This lid closes an outdoor oil-filled transformer tank and carries its bushings. Origin: tank centre; x lengthwise, low-voltage side −y.

- Rim: 958 x 522 x 8 mm. M10 bolts: ten at 102 pitch along y ±240, six at 96 along x ±459, corners shared.
- It lands on 4.5 mm stop bars, the inner two centred 438 mm apart. Rain must stay off the gasket. Cast corner pieces, welded in, close the notches between the skirts.
- Openings (mm): 74 at x 0, ±250, y 165; 45 at x ±62, 186 and 28 at x −186, all y −140; 34 at (320, −125); 14 at (−320, −125).
- Tap gland at (260, 0): neck 30 mm, flat 13 toward +x; it must not turn.
- Each 45 mm opening passes 455 A: no magnetic ring may close round one phase. Stainless filler bars: 6 mm wide.
- Gas pressure: −31 to +27 kPa. Two crane lugs, x ±355, lift 3.9 kN each. In a lift the core and coils, which otherwise stand on the tank floor, hang from four bosses welded under the lid at (±388, ±130); a welded rib, 8 mm thick and 30 high, joins the two at each end.
- 500 a year.

The lid must seal, shed rain and locate every fitting, so I laser-cut all openings in one 6 mm S235 plate and fold its four sides. As a simply supported strip, it sees 0.75 x 0.031 x 438² / 6² = 124 MPa at mid-width under suction, and about 130 MPa between the bolts at +27 kPa, before the local rise at holes; the steel yields at 235.

The skirts are folded 80° and reach 24 mm below the underside. That is 11 mm past the bottom of the rim, so water drips clear of the gasket. At the corners, where the folds leave notches, the cast pieces carry the skirt round.

A 6.2 mm slit joins the four low-voltage openings. Without it, the steel round each phase would be a closed magnetic path and would heat. The stainless bars seal the slit without closing that path.

The gland hole is 30.4 mm with a flat at 13.2, so the neck slips in but can't turn. Lifting also bends the plate round the lugs, which a test lift must prove.

The part in CadQuery (millimetres):

```python
"""Cover; z = 0 is the plate's top face. The lower edges of the skirts, by which it is guided onto the tank, are dressed inside and outside."""

import math
import cadquery as cq

EDGE_BREAK = 0.25  # dressed with a flap disc or a brush
TANK_L = 878
TANK_W = 442
PLATE = 5
RIM_W = 45
BOLTS_X, BOLTS_Y, BOLT_PITCH_X, BOLT_PITCH_Y, BOLT_HOLE = 10, 6, 102, 96, 12
WALL_X, WALL_Y = TANK_L / 2 - PLATE, TANK_W / 2 - PLATE
BOLT_X, BOLT_Y = (BOLTS_X - 1) * BOLT_PITCH_X / 2, (BOLTS_Y - 1) * BOLT_PITCH_Y / 2
COVER_BOLTS = [(i * BOLT_PITCH_X - BOLT_X, j * BOLT_PITCH_Y - BOLT_Y) for j in range(BOLTS_Y) for i in range(BOLTS_X)
               if i in (0, BOLTS_X - 1) or j in (0, BOLTS_Y - 1)]
COVER_L, COVER_W, COVER_T = 2 * (WALL_X + RIM_W), 2 * (WALL_Y + RIM_W), 6  # between the folds
SKIRT_FOLD, SKIRT_R, SKIRT_LEG = 80, 7.5, 18
FITTING_X, FITTING_Y = 320, -125  # oil gauge on the right, thermometer pocket on the left
POCKET_BORE = 14
INLAY_W = 6
INLAY_PLAY = 0.2
HV_PITCH, HV_Y = 250, 165
HV_HOLE = 74
HV_XS = [-HV_PITCH, 0, HV_PITCH]
PHASE_HOLE = 45  # 1 kV / 630 A
NEUTRAL_HOLE = 28  # 1 kV / 250 A
LV_PITCH = 124
LV_Y = -140
NEUTRAL_X, *LV_XS = [(i - 1.5) * LV_PITCH for i in range(4)]
TAP_X = 260
GLAND_NECK_D = 30
GLAND_FLAT = 13
GLAND_PLAY = 0.2
GAUGE_BORE = 34


def cover_section(width):
    """The edge view of the plate, with a skirt folded down on each side of that flat width."""
    fold = math.radians(SKIRT_FOLD)

    def skirt_point(radius, leg):
        """A point on the skirt, at a radius from the bend's centre and a distance down the straight leg."""
        return (width / 2 + radius * math.sin(fold) + leg * math.cos(fold),
                -SKIRT_R - COVER_T + radius * math.cos(fold) - leg * math.sin(fold))

    return (
        cq.Workplane("YZ")
        .moveTo(0, 0)
        .lineTo(width / 2, 0)
        .tangentArcPoint(skirt_point(SKIRT_R + COVER_T, 0), relative=False)
        .lineTo(*skirt_point(SKIRT_R + COVER_T, SKIRT_LEG))
        .lineTo(*skirt_point(SKIRT_R, SKIRT_LEG))
        .lineTo(*skirt_point(SKIRT_R, 0))
        .tangentArcPoint((width / 2, -COVER_T), relative=False)
        .lineTo(0, -COVER_T)
        .mirrorY()
    )


def folded_cover():
    """A slit joins the low-voltage holes, so that no ring of steel closes round one phase. A flat keeps the tap gland from turning."""
    long_skirts = cover_section(COVER_W).extrude(COVER_L / 2, both=True)
    short_skirts = cover_section(COVER_L).extrude(COVER_W / 2, both=True).rotate((0, 0, 0), (0, 0, 1), 90)
    gland_r = GLAND_NECK_D / 2 + GLAND_PLAY
    flat = GLAND_FLAT + GLAND_PLAY
    flat_half = math.sqrt(gland_r**2 - flat**2)
    return (
        long_skirts.union(short_skirts)
        .copyWorkplane(cq.Workplane("XY"))
        .moveTo(TAP_X + flat, -flat_half)
        .threePointArc((TAP_X - gland_r, 0), (TAP_X + flat, flat_half))
        .close()
        .cutBlind(-COVER_T)
        .pushPoints(COVER_BOLTS).circle(BOLT_HOLE / 2).cutBlind(-COVER_T)
        .pushPoints([(x, HV_Y) for x in HV_XS]).circle(HV_HOLE / 2).cutBlind(-COVER_T)
        .pushPoints([(x, LV_Y) for x in LV_XS]).circle(PHASE_HOLE / 2).cutBlind(-COVER_T)
        .pushPoints([(NEUTRAL_X, LV_Y)]).circle(NEUTRAL_HOLE / 2).cutBlind(-COVER_T)
        .pushPoints([(FITTING_X, FITTING_Y)]).circle(GAUGE_BORE / 2).cutBlind(-COVER_T)
        .pushPoints([(-FITTING_X, FITTING_Y)]).circle(POCKET_BORE / 2).cutBlind(-COVER_T)
        .pushPoints([(0, LV_Y)]).rect(LV_XS[-1] - NEUTRAL_X, INLAY_W + INLAY_PLAY).cutBlind(-COVER_T)
    )


result = (
    folded_cover()
    .edges()
    .filter(lambda edge: edge.Length() > COVER_W / 2 and edge.Center().z < -SKIRT_LEG)
    .chamfer(EDGE_BREAK)
)
```
